- Fixed shell of an 80 mm robot joint; it centres motor, front bearing and gear. Low mass matters.
- Datum: seam to the rear cover, z = 0, front positive; angles from +x.
- Cover: 77 bore, z −2 to 0; four M2.5 screws on 72, from 45°, reaching z 2.
- Bearing carrier: 66.6 flange seated at z 4, 57.99 pilot; six M2 on 62.4, from 30°; 2 mm dowel at 0°.
- Stator: 57.96 diameter, z 8.5 to 18.5; coils to z 21, within 55.
- Front bearing: 26 × 5 from z 23, then a 1.2 spring space; lip seal 22 × 3 from z 29.6.
- Turning rotor: 34 clamp plate to z 20.02, its screw heads within 28.4 to z 22.02; 16 shaft through the seal.
- Gear flange: 62 bore, seated at z 22.5; twelve M3 on 74, from 0°; O-ring 66 × 1. Diaphragm from z 24.6, 41.7 sleeve forward, turning hub from z 35.5.
- Centring: 0.012.
- Loads: 68 N m at the gear flange, 0.98 N m from the stator, up to 113 N thrust from the carrier (81 N from the gear, 32 N from the spring).
- Indoors; 1,000 a year.

Centring decides how this part is made. It is turned from 6061-T6 with the 61.99 gear pilot, 58 stator bore and 26 bearing seat in one chucking, because separate holdings would add their errors to the 0.012 allowed. Holes and the O-ring groove follow, then anodising with these three seats masked: a 10 µm layer would grow 5 µm on each face and use up the pilot's 0.01 of play.

The gear's torque stays in the front flange, which is 8 mm thick so that the M3 screws have a full thread. Behind it pass only 0.98 N m, 113 N and the cables' pull. The outside is therefore cut to a 68 mm waist, which leaves 5 mm of wall round the stator and saves about 33 g; R3 blends end it.

The front bearing and seal sit in a boss that reaches into the gear's sleeve, using length that is otherwise empty. It narrows to 31 mm, which leaves 2.5 mm of wall round the spring, and stops 0.7 mm short of the turning hub. The 0.75 mm deep groove squeezes the 1 mm O-ring by a quarter.

The model, in FreeCAD:

```python
"""Housing. Origin: the seam to the rear cover. Names that end in _Z are heights above the joint's rear face, 15 mm behind it."""

import math
import FreeCAD as App
import Part
from FreeCAD import Vector

GEAR_PLAY = 0.01  # the pilot's play in the gear flange's bore, on the diameter; both are gauged to IT6
COVER_PLAY = 0.1
DOWEL_PLAY = 0.02  # room for the adhesive, which alone keeps the dowel from dropping out to the rear
EDGE = 0.2
LEAD = 0.3
LEAD_LONG = 0.5
BODY_D = 80
COVER_Z = 15
WAIST_D, WAIST_R = 68, 3
WAIST_LOW_Z, WAIST_HIGH_Z = 20, 29.5
HOUSING_Z = 37.5
FIXED_PCD = 74
FIXED_ANGLES = [30 * k for k in range(12)]
BRIM_BORE = 62
BRIM_ORING = (66, 1)
GROOVE_W = 1.6
GROOVE_DEPTH = 0.75
GROOVE_D = sum(BRIM_ORING)
STATOR_D = 58
STACK_T = 10
STACK_Z = 23.5
STACK_TOP_Z = STACK_Z + STACK_T
MOTOR_BEARING = (17, 26, 5)
INPUT_SEAL = (16, 22, 3)
FRONT_BEARING_Z = 38
INPUT_SEAL_Z = 44.6
FRONT_BEARING_TOP_Z = FRONT_BEARING_Z + MOTOR_BEARING[2]
SPRING_ROOM = 1.2
SPIGOT_D, SPIGOT_Z = 77, 13
RECESS_D, RECESS_Z = 67, 19
WINDING_ROOM_D, WALL_LOW_Z, WALL_TOP_Z = 56, 36.5, 39
CLAMP_ROOM_D = 31
BOSS_FOOT_D, BOSS_FOOT_Z, BOSS_D, BOSS_NECK_Z, BOSS_TOP_Z, BOSS_BORE = 36, 41, 31, 43.5, 49.8, 18
CARRIER_PCD = 62.4
CARRIER_ANGLES = [30 + 60 * k for k in range(6)]
CARRIER_THREAD_DEPTH = 5
DOWEL_D = 2
DOWEL_ANGLE = 0
DOWEL_DEPTH = 4
COVER_PCD = 72
COVER_ANGLES = [45, 135, 225, 315]
COVER_THREAD_DEPTH = 4.8
HOUSING_OUTSIDE = [
    (SPIGOT_D - COVER_PLAY, SPIGOT_Z, LEAD), (SPIGOT_D - COVER_PLAY, COVER_Z),
    (BODY_D, COVER_Z, EDGE), (BODY_D, HOUSING_Z, LEAD_LONG),
    (BRIM_BORE - GEAR_PLAY, HOUSING_Z), (BRIM_BORE - GEAR_PLAY, WALL_TOP_Z, LEAD),
    (BOSS_FOOT_D, WALL_TOP_Z), (BOSS_FOOT_D, BOSS_FOOT_Z), (BOSS_D, BOSS_NECK_Z), (BOSS_D, BOSS_TOP_Z, LEAD_LONG)]
HOUSING_BORE = [
    (RECESS_D, SPIGOT_Z, LEAD), (RECESS_D, RECESS_Z),
    (STATOR_D, RECESS_Z, LEAD), (STATOR_D, STACK_TOP_Z),
    (WINDING_ROOM_D, STACK_TOP_Z), (WINDING_ROOM_D, WALL_LOW_Z),
    (CLAMP_ROOM_D, WALL_LOW_Z), (CLAMP_ROOM_D, FRONT_BEARING_Z),
    (MOTOR_BEARING[1], FRONT_BEARING_Z, LEAD_LONG), (MOTOR_BEARING[1], FRONT_BEARING_TOP_Z + SPRING_ROOM),
    (INPUT_SEAL[1], FRONT_BEARING_TOP_Z + SPRING_ROOM, LEAD), (INPUT_SEAL[1], INPUT_SEAL_Z + INPUT_SEAL[2]),
    (BOSS_BORE, INPUT_SEAL_Z + INPUT_SEAL[2]), (BOSS_BORE, BOSS_TOP_Z)]


def polar(radius, angle):
    return radius * math.cos(math.radians(angle)), radius * math.sin(math.radians(angle))


def bolt_circle(pcd, angles):
    return [polar(pcd / 2, angle) for angle in angles]


def holes_at(points, z, radius, depth, up=False):
    """Cylinders for holes that start at height z and go down, or up."""
    direction = Vector(0, 0, 1 if up else -1)
    return [Part.makeCylinder(radius, depth, Vector(x, y, z), direction) for x, y in points]


def chamfered(outside, bore):
    """The closed half section as (radius, height) corners, with its chamfers cut."""
    corners = [(Vector(c[0] / 2, 0, c[1]), c[2] if len(c) > 2 else 0) for c in [*outside, *bore[::-1]]]
    points = []
    for k, (corner, size) in enumerate(corners):
        neighbours = corners[k - 1][0], corners[(k + 1) % len(corners)][0]
        points += [corner + (other - corner).normalize() * size for other in neighbours] if size else [corner]
    return [(p.x, p.z) for p in points]


def half_section(outside, bore, datum=0):
    """The face of a turned piece whose origin lies at the height datum."""
    points = [Vector(r, 0, z - datum) for r, z in chamfered(outside, bore)]
    return Part.Face(Part.makePolygon(points + points[:1]))


def ring_section(bore, outside, low, high, edge=0):
    return half_section([(outside, low, edge), (outside, high, edge)], [(bore, low, edge), (bore, high, edge)])


def turned(section):
    return section.revolve(Vector(0, 0, 0), Vector(0, 0, 1), 360)


def waist_section(low, high):
    """The waist's groove, with its two inner corners rounded."""
    rim, floor = BODY_D / 2, WAIST_D / 2
    middle = WAIST_R * (1 - math.sqrt(0.5))
    top = Vector(floor + WAIST_R, 0, high)
    floor_top = Vector(floor, 0, high - WAIST_R)
    floor_low = Vector(floor, 0, low + WAIST_R)
    bottom = Vector(floor + WAIST_R, 0, low)
    mouth = Part.makePolygon([
        bottom, Vector(rim - EDGE, 0, low), Vector(rim, 0, low - EDGE),
        Vector(rim, 0, high + EDGE), Vector(rim - EDGE, 0, high), top])
    return Part.Face(Part.Wire(mouth.Edges + [
        Part.Arc(top, Vector(floor + middle, 0, high - middle), floor_top).toShape(),
        Part.LineSegment(floor_top, floor_low).toShape(),
        Part.Arc(floor_low, Vector(floor + middle, 0, low + middle), bottom).toShape()]))


z = -COVER_Z
housing = turned(half_section(HOUSING_OUTSIDE, HOUSING_BORE, COVER_Z))
housing = housing.cut(turned(waist_section(z + WAIST_LOW_Z, z + WAIST_HIGH_Z)))
housing = housing.cut(turned(ring_section(GROOVE_D - GROOVE_W, GROOVE_D + GROOVE_W, z + HOUSING_Z - GROOVE_DEPTH, z + HOUSING_Z)))

holes = holes_at(bolt_circle(FIXED_PCD, FIXED_ANGLES), z + HOUSING_Z, 3 / 2, HOUSING_Z - WAIST_HIGH_Z + 1)
holes += holes_at(bolt_circle(COVER_PCD, COVER_ANGLES), z + SPIGOT_Z, 2.5 / 2, COVER_THREAD_DEPTH, up=True)
holes += holes_at(bolt_circle(CARRIER_PCD, CARRIER_ANGLES), z + RECESS_Z, 2 / 2, CARRIER_THREAD_DEPTH, up=True)
holes += holes_at(bolt_circle(CARRIER_PCD, [DOWEL_ANGLE]), z + RECESS_Z, (DOWEL_D + DOWEL_PLAY) / 2, DOWEL_DEPTH, up=True)
housing = housing.cut(holes)

result = housing
Part.show(result)
```
